A piano bench needs the padding for its seat. Players sit on it for an hour or more, often near the front edge.

- It is glued to a flat plywood board, 530 x 310 mm, with 4 mm corner radii. Its edge should meet the board's edge.
- The board has six 10 mm vents.
- A 1 mm imitation leather cover is stretched over it and stapled under the board. The cover should lie smooth, without a ridge at the board's edge.
- The finished seat may stand at most 38 mm above the board, cover included.
- It must spring back after each player.
- 20,000 a year, all alike.

The cover decides the shape. A square-edged slab would make it bridge and crease at the rim, so the padding rises from the board's edge as a quarter ellipse, 60 mm wide, to a flat top of 410 x 190 mm. The corner radius grows from 4 mm at the board to 34 mm at the top, which gives the cover less to gather there. The soft slope also suits a player who sits forward.

It is 23 mm thick. With the cover that makes 24 mm, well under the 38 allowed, and a thin pad keeps the player steady.

I choose polyurethane foam, moulded to shape. At 20,000 a year a mould pays, and it gives the curved shoulder without carving. All sides slope inward towards the top, so the pad leaves the mould freely. The mould's flat lid forms the face that is glued, and the open cells breathe through the board's vents.

The model, in FreeCAD:

```python
"""Foam. The padding, standing on the board; with a skin, the outside of its cover."""

from math import cos, radians, sin

import FreeCAD as App
import Part
from FreeCAD import Vector

BOARD_L = 530
BOARD_W = 310
BOARD_R = 4
FOAM_H, SHOULDER, SHOULDER_STEPS = 23, 60, (0, 22, 37, 49, 60, 70, 80, 90)  # the padding rises as a quarter ellipse
skin = 0


def rounded_rectangle(length, width, radius, z):
    x, y = length / 2 - radius, width / 2 - radius
    centres = [(x, y), (-x, y), (-x, -y), (x, -y)]
    arcs = [
        Part.makeCircle(radius, Vector(cx, cy, z), Vector(0, 0, 1), 90 * i, 90 * (i + 1))
        for i, (cx, cy) in enumerate(centres)
    ]
    edges = []
    for i, arc in enumerate(arcs):
        start = arcs[i - 1].Vertexes[-1].Point
        end = arc.Vertexes[0].Point
        edges += [Part.makeLine(start, end), arc]
    return Part.Wire(edges)


sections = []
for angle in SHOULDER_STEPS:
    inset = SHOULDER - (SHOULDER + skin) * cos(radians(angle))
    height = (FOAM_H + skin) * sin(radians(angle))
    outline = rounded_rectangle(
        BOARD_L - 2 * inset,
        BOARD_W - 2 * inset,
        BOARD_R + skin + (inset + skin) / 2,
        height,
    )
    sections.append(outline)

foam = Part.makeLoft(sections, True, False, False, 8)  # solid, smooth, open, up to degree 8

result = foam
Part.show(result)
```
